Along the left flank of a cleaning robot, a guard must cover the open belt drives of the brush deck and take knocks from trolleys: 500 N at mid-length, about 145 mm above the floor. In mm from the centre line and the robot's front, it is held at (450, 266) and (476, 765), by two steel tabs that are welded to the inside of its wall. The deck's pulleys reach x = 450 and rise by 80 mm when the deck is lifted. A hand-turned knob, 32 mm wide, clamps the rear holding point through a spacer 12 mm across, on which it sits 193 mm above the floor. The spacer needs room beside the guard, and the knob above it. The guard may reach x = 515, must clear the floor by at least 30 mm, and must end before y = 790, where the squeegee swings out. The floor is wet. 300 a year.

The guard spans 499 mm between its holding points, so 500 N bends it with 62 N m. A flat wall of 2.28 mm sheet, 100 mm high, would see over 700 MPa. Folding the top inward, first at a slope and then flat, to 32 mm in all, brings the section modulus to about 730 mm³ and the stress, in plain bending, to 85 MPa. But the section is lopsided and bends askew under a level push, which raises the stress at the fold's inner edge to about 115 MPa. S235 sheet, which yields at 235 MPa, is enough: laser-cut, folded, welded to its two tabs and powder-coated.

- **Fold:** 32 mm inward is nearly all the room there is. The edge passes the rising front pulley by about 3 mm.
- **Length:** 532 mm, from y = 250 to 781.
- **Line:** the crease climbs by 3.4 degrees and moves outward by 2.8 degrees toward the rear. The lower edge is cut to stay about 40 mm above the floor, and rises steeply at the rear end.
- **Notch:** the flat top is cut back by 8.5 mm over its last 26 mm, for the spacer under the knob. The knob itself turns above the guard's top, which lies 188 mm above the floor there.

The model, in build123d:

```python
"""Left guard."""

import functools
from build123d import *

GAUGE = 2.28
GUARD_LENGTH = 532


def outline(points, radius=0):
    turn = sum(a[0] * b[1] - a[1] * b[0] for a, b in zip(points, [*points[1:], points[0]]))
    with BuildSketch() as shape:
        Polygon(*(points if turn > 0 else points[::-1]), align=None)
        if radius:
            fillet(shape.vertices(), radius)
    return shape.sketch


def mitred(points, gap):
    """The corners of the line that runs so far to the left of these."""
    p = [Vector(q) for q in points]
    ways = [(b - a).normalized() for a, b in zip(p, p[1:])]
    sides = [Vector(-w.Y, w.X) for w in (ways[0], *ways, ways[-1])]
    return [tuple(c + (a + b) * (gap / (1 + a.dot(b))))[:2] for c, a, b in zip(p, sides, sides[1:])]


def bent(points, thickness, radius=None):
    """The section of folded sheet: one face runs through the points, the metal lies to its left."""
    radius = radius or round(1.5 * thickness, 1)
    p, q = [Vector(c) for c in points], mitred(points, thickness)
    with BuildSketch() as section:
        add(outline([*points, *q[::-1]]))
        for k in range(1, len(p) - 1):
            turns_left = (p[k] - p[k - 1]).cross(p[k + 1] - p[k]).Z > 0
            for corner, outer in ((p[k], turns_left), (q[k], not turns_left)):
                fillet(section.vertices().sort_by_distance(corner)[0], radius + thickness * outer)
    return section.sketch


@functools.cache
def make_left_guard():
    """Its crease runs along y from the origin, which lies at x = 481, y = 250 on the robot, 129 above the floor.
    It is drawn straight and level; the robot holds it turned outward by 2.8 degrees and raised by 3.4 toward the rear."""
    with BuildPart() as guard:
        with BuildSketch(Plane.XZ):
            add(bent([(0, -140), (0, 0), (-17, 28), (-32, 28)], GAUGE))
        extrude(amount=-GUARD_LENGTH)
        with BuildSketch(Plane.YZ):
            add(outline([(-5, -85), (GUARD_LENGTH - 60, -119), (GUARD_LENGTH, -14), (GUARD_LENGTH + 5, -14), (GUARD_LENGTH + 5, -150), (-5, -150)]))
        extrude(amount=10, both=True, mode=Mode.SUBTRACT)
        with Locations((-32, GUARD_LENGTH, 28)):
            Box(17, 52, 10, mode=Mode.SUBTRACT)  # for the spacer under the knob
    return guard.part


result = make_left_guard()
```
